- Turning half of a swivel caster; it holds the roller. Datum: swivel axis z, with z = 0 at the top of the fixed plate above.
- Sixteen 3 mm balls carry it from above, centres at z = -3.7 on a 17 mm circle. The fixed plate's flat underside there is at z = -3.25.
- A 5 mm pivot pin passes through, with an 8.5 mm head below, its face at z = -5.2.
- Roller: 25 mm across, 16.9 over its hub, on a 4 mm axle at y = -15, z = -19.75.
- Screw heads above the fork hang down to z = -3.2.
- Load: 3.5 N up at the roller, in any swivel position, with endless free turning.
- 20,000 needed each year, for dry floors.

One sheet can give the ball track, both legs and the axle's eyes. The fork is therefore pressed from 0.8 mm DC01 steel and zinc plated: blanked with the legs spread, drawn over a punch, then trimmed and pierced.

Its flat top lies at z = -4.15, 0.9 mm below the fixed plate and 0.95 below the screw heads. A groove of 1.52 mm radius forms the lower half of the ball track. The roller stands outside the ball ring, so its load tips the fork against the far rim of the pin's head, 4.25 mm beyond the axis, with 3.5 x 6.5 / (8.5 + 4.25) = 1.8 N.

Round the swivel the sheet turns down into a skirt, to z = -8.2, which stiffens the top against that tipping. The skirt runs into two parallel legs, 17.4 mm apart inside, with 0.25 mm beside each end of the roller's hub. The roller passes 2.3 mm below the top's flat underside. The pin's hole is 5.25 mm and the eyes 4.1 mm.

The part in CadQuery (millimetres):

```python
"""Caster fork."""

import math
import cadquery as cq

WHEEL_D = 66
BOX_W = 22.5
AXLE_Z = WHEEL_D / 2
DECK_Z = AXLE_Z + BOX_W / 2
CASTER_POST = 12
CASTER_Z = DECK_Z - CASTER_POST
CASTER_T = 0.8
RACE_R = 8.5
RACE_Z = -3.7
RACE_GAP = 0.9
BALL_D = 3
FORK_R, FORK_W, FORK_BEND, FORK_SKIRT, FORK_EYE, FORK_KNEE = 13.5, 19, 2.4, -8.2, 3.9, -10.5
TRAIL = 15
ROLLER_D = 25
AXLE_D = 4
ROLLER_Z = ROLLER_D / 2 - CASTER_Z
KINGPIN_D = 5
RIVET_PLAY = 0.25


def race_body(inset, level, reach):
    """All that lies between a face of the fork and a level: inset 0 is the balls' face, CASTER_T the other."""
    groove, ease, land = BALL_D / 2 + 0.02, 2.4, RACE_GAP / 2
    turn = math.acos((land + ease) / (groove + ease))
    foot = (groove + ease) * math.sin(turn)

    def at(r, h):
        return r, RACE_Z - h

    def on_ease(way, part):
        return at(RACE_R + way * (foot - (ease - inset) * math.sin(part * turn)), land + ease - (ease - inset) * math.cos(part * turn))

    return (
        cq.Workplane("XZ")
        .moveTo(*at(0, land + inset))
        .lineTo(*on_ease(-1, 0))
        .threePointArc(on_ease(-1, 0.5), on_ease(-1, 1))
        .threePointArc(at(RACE_R, groove + inset), on_ease(1, 1))
        .threePointArc(on_ease(1, 0.5), on_ease(1, 0))
        .lineTo(*at(reach, land + inset))
        .lineTo(reach, level)
        .lineTo(0, level)
        .close()
        .revolve(360, (0, 0), (0, 1))
    )


def fork_plan(inset, back, z0, z1):
    """Round about the swivel, drawn in to two parallel legs, from z0 to z1."""
    r, x = FORK_R - inset, FORK_W / 2 - inset
    a = math.atan2(FORK_KNEE, FORK_W / 2) + math.acos(FORK_R / math.hypot(FORK_KNEE, FORK_W / 2))
    touch, knee = (r * math.cos(a), r * math.sin(a)), (r - x * math.cos(a)) / math.sin(a)
    return (
        cq.Workplane("XY", origin=(0, 0, z0))
        .moveTo(*touch)
        .threePointArc((0, r), (-touch[0], touch[1]))
        .lineTo(-x, knee)
        .lineTo(-x, back)
        .lineTo(x, back)
        .lineTo(x, knee)
        .close()
        .extrude(z1 - z0)
        .edges("|Z")
        .filter(lambda e: abs(e.Center().y - knee) < 0.01)
        .fillet(3 + inset)
    )


def fork_form(inset, back=-30, depth=-30):
    """The die's hollow (inset 0) or the punch (CASTER_T) that forms the fork."""
    top = RACE_Z - RACE_GAP / 2 - inset
    return (
        fork_plan(inset, back, depth, top)
        .faces(">Z")
        .edges("not <Y")
        .fillet(FORK_BEND - inset)
        .cut(race_body(inset, 0, RACE_R + 4))
    )


eye = cq.Vector(-TRAIL, ROLLER_Z)
nose, heel = (
    (eye.x + FORK_EYE * math.cos(math.radians(a)), eye.y + FORK_EYE * math.sin(math.radians(a))) for a in (-30, 175)
)
side_view = (
    cq.Workplane("YZ", origin=(-FORK_R - 1, 0, 0))
    .moveTo(*nose)
    .lineTo(-3.5, FORK_SKIRT)
    .lineTo(FORK_R + 1, FORK_SKIRT)
    .lineTo(FORK_R + 1, 0)
    .lineTo(-TRAIL - 1.5, 0)
    .lineTo(-TRAIL - 1.5, FORK_SKIRT + 1.5)
    .lineTo(*heel)
    .threePointArc((eye.x, eye.y - FORK_EYE), nose)
    .close()
    .moveTo(eye.x, eye.y)
    .circle((AXLE_D + 0.1) / 2)
    .extrude(2 * (FORK_R + 1))
    .edges(cq.selectors.NearestToPointSelector((0, -3.5, FORK_SKIRT)))
    .fillet(9)
)

fork = (
    fork_form(0)
    .cut(fork_form(CASTER_T, -31, -31))
    .intersect(side_view)
    .cut(cq.Workplane("XY").cylinder(12, (KINGPIN_D + RIVET_PLAY) / 2))
)

result = fork
```
